Design the stud by which a machine spindle pulls a size 40 tool holder into its taper.

- Heights are from the holder's gauge line, upward.
- Holder: its small end is at 65.4 mm, with a flat face 24.6 mm across. In it are a 17 mm bore, 8 deep, and below that an M16 thread that ends 30 mm from the face.
- Drawbar collet: grips a 12 mm knob over a 9.5 mm neck. It pulls on a 45 degree shoulder whose outer edge is at 93.4 mm.
- Load: 12 kN of pull, put on and taken off at every tool change.
- The stud turns with the spindle, so it must run true with the taper.
- It is screwed in with a spanner, and meets coolant and fine chips.
- 3,200 a year.

The collet fixes the neck, and the neck is the weakest section: 12,000 N on 70.9 mm² is 170 N/mm². Both its ends have 1 mm radii, since the pull comes and goes at every change. Under the knob about 33 mm² are left to bear, so the pressure is near 360 N/mm², and the collet rubs there as well.

That asks for a hard skin on a tough core. I turn the stud in one piece from 16MnCr5, case-harden neck and knob, and grind the knob. The M16 thread stays soft enough to be tough.

A 16.98 mm pilot, with a land of 3.5 mm, centres the stud in the 17 mm bore; the thread alone would leave it loose sideways. The collar seats on the holder's end face. The thread ends 25 mm below that face, 5 mm short of the end of the holder's thread, so the collar always seats first. Two flats 19 mm apart on the collar take the spanner. The knob stands 7 mm above the shoulder's edge, to 100.4 mm.

The model, in build123d:

```python
"""Pull stud. Heights are from the holder's end face, 65.4 mm above the gauge line. Thread, pilot, collar and lengths to MAS 403, with a slim knob for the host's own collet. A pull of 12 kN puts 170 N/mm2 on its least section, the neck."""

from math import radians, tan
from build123d import *

SLIP = 0.02
EDGE = 0.5  # chamfer of a turned rim
GAUGE_D = 44.45
TAPER_L = 65.4
TAPER_EDGE = 0.4
TAPER_TIP_D = GAUGE_D - TAPER_L * 7 / 24
STUD_CONE_H, COLLAR_D, COLLAR_H, COLLAR_FLATS, STUD_BOSS_D, STUD_BOSS_H = 4, 23, 9, 19, 16.5, 13
STUD_H, KNOB_D, KNOB_H, KNOB_RING, KNOB_RING_W, NECK_D, NECK_ROOT = 35, 12, 7, 5, 1, 9.5, 1
STUD_PILOT = 17
STUD_L = 25
STUD_COVE = 1
STUD_LAND = 5
STUD_RELIEF = 3
KNOB_HOLE, KNOB_HOLE_L = 4, 3
ROOT_R = 0.5


def half_section(*points, plane=Plane.XZ):
    with BuildSketch(plane) as section:
        Polygon(*points, align=None)
    return section.sketch


def drill(d, depth):
    """A blind hole that ends in the drill's point."""
    tool = half_section((0, 0), (0, -depth - d / 2 / tan(radians(59))), (d / 2, -depth), (d / 2, 0))
    add(Solid.revolve(tool.face(), 360, Axis.Z), mode=Mode.SUBTRACT)


def cove(r, z, width):
    """A half-round groove about z, from this height upward."""
    with Locations((0, 0, z + width / 2)):
        Torus(r, width / 2, mode=Mode.SUBTRACT)


def rims(builder, *diameters):
    """The circular edges of these diameters."""
    return [e for e in builder.edges().filter_by(GeomType.CIRCLE) if any(abs(2 * e.radius - d) < 0.001 for d in diameters)]


knob, neck, step, collar, pilot, shoulder = KNOB_D / 2, NECK_D / 2, STUD_BOSS_D / 2, COLLAR_D / 2, (STUD_PILOT - SLIP) / 2, STUD_H - KNOB_H
with BuildPart() as stud:
    revolve(half_section((0, STUD_H), (knob - 1, STUD_H), (knob, STUD_H - 1), (knob, shoulder), (neck, shoulder - knob + neck), (neck, STUD_BOSS_H),
                         (step - 1, STUD_BOSS_H), (step, STUD_BOSS_H - 1), (step, COLLAR_H), (collar - 1, COLLAR_H), (collar, COLLAR_H - 1), (collar, STUD_CONE_H),
                         (TAPER_TIP_D / 2 - TAPER_EDGE, 0), (pilot, 0), (pilot, EDGE - STUD_LAND), (8, -STUD_LAND), (8, 1.4 - STUD_L), (6.6, -STUD_L), (0, -STUD_L)), Axis.Z)
    fillet(rims(stud, NECK_D), NECK_ROOT)
    fillet(min(rims(stud, STUD_BOSS_D), key=lambda e: e.center().Z), ROOT_R)
    cove(knob, STUD_H - KNOB_RING, KNOB_RING_W)
    cove(pilot, -STUD_COVE, STUD_COVE)
    cove(8, -STUD_LAND - STUD_RELIEF, STUD_RELIEF)  # run-out of the M16 thread
    with BuildSketch(Plane.XZ), Locations((0, STUD_CONE_H)), GridLocations(2 * COLLAR_FLATS, 1, 2, 1):  # spanner flats
        RectangleRounded(COLLAR_FLATS, COLLAR_H, ROOT_R, align=(Align.CENTER, Align.MIN))
    extrude(amount=collar, both=True, mode=Mode.SUBTRACT)
    with Locations((0, 0, STUD_H)):
        drill(KNOB_HOLE, KNOB_HOLE_L)

result = stud.part
```
